The forearm of a manipulator is a welded box tube, cut at a slant at its outer end to clear the tool's swivel. The end has to be closed, except where air hoses leave it.

- Tube: 80 wide, 100 high, 4 mm wall, in structural steel. The 30° cut makes the end face 80 × 115.5 mm, looking forward and down.
- Three hoses, two of 6 mm and one of 4 mm, cross that face 17 to 35 mm below its centre and up to 14 mm to one side. They bend at once towards fittings just ahead and are pulled through at assembly.
- The tool hangs from another plate, so nothing loads this part.
- The seam is visible, at head height, and is dressed and coated.
- 200 a year.

With no load to carry, the closure is a flat plate welded onto the slanted end. I take 4 mm S235, as thick as the tube's wall, so that both sides of the seam heat alike. It is laser-cut.

The plate measures 77 × 112.5 mm with 7 mm corners. That leaves a step of 1.5 mm all round on the tube's end, where the weld lies and can be dressed round without standing proud of the tube.

The hoses need far less than the hole I give them. It is 48 mm across, centred 28 mm below the middle, so it spans 4 to 52 mm below the centre. All three hoses pass with room to bend, and their ends can be fished out by hand. At the bottom the hole's edge lies about 1 mm inside the tube's inner wall, so the hoses aren't lifted over a sill.

The model, in OpenSCAD:

```openscad
// Tip cap.

$fn = 96;

FOREARM_W = 80;
FOREARM_H = 100;
FOREARM_WALL = 4;
FOREARM_MITRE = 30;

height = FOREARM_H / cos(FOREARM_MITRE);
hole = 48;
centre = [0, -28];
eps = 0.01;

module rectangle_rounded(w, h, r) {
    offset(r) square([w - 2 * r, h - 2 * r], center = true);
}

difference() {
    linear_extrude(FOREARM_WALL)
        rectangle_rounded(FOREARM_W - 3, height - 3, 7);
    translate([centre.x, centre.y, -eps])
        cylinder(d = hole, h = FOREARM_WALL + 2 * eps);
}
```
